A drone's arm folds sideways on a fixed 5 mm steel pin, and needs a bearing between the pin and the aluminium lug that turns on it. The lug is 12 mm wide with a 7 mm bore, and moves in a slot 12.2 mm wide. While the arm is folded its weight tilts the lug on the pin with 2.7 N m; in flight a separate lock takes the load. The arm swings 105 degrees by hand, a few times a day, among dust and dried spray, and nobody will oil it. Make 1,200 a year.

Slow movement, dirt and no oil call for a plastic that slides dry on steel and doesn't corrode. I choose acetal, turned from rod and reamed.

The bush uses the lug's full 12 mm, because length is what resists tilting. The edge pressure is about 6 x 2,700 / (5 x 12²) = 23 MPa, which acetal bears at hand speed. Half that length would make it four times as much.

The outside is 7.04 mm, a light press in the 7 mm bore, so the bush stays in the lug and turning happens on the pin. One end tapers to 6.6 mm over 0.5 mm to start it straight. The bore is 5.1 mm, which still leaves running clearance after the press has closed it a little. There is no flange, as the slot leaves only 0.1 mm on each side.

The model, in CadQuery:

```python
"""Hinge bush."""

import cadquery as cq

TONGUE_W = 12
BUSH_D = 7
BUSH_PRESS = 0.04
BUSH_BORE = 5.1
BUSH_OUT = [(BUSH_D / 2 - 0.2, 0), ((BUSH_D + BUSH_PRESS) / 2, 0.5), ((BUSH_D + BUSH_PRESS) / 2, TONGUE_W)]

result = (
    cq.Workplane("XZ")
    .polyline(BUSH_OUT + [(BUSH_BORE / 2, TONGUE_W), (BUSH_BORE / 2, 0)])
    .close()
    .revolve(360, (0, 0, 0), (0, 1, 0))
)
```
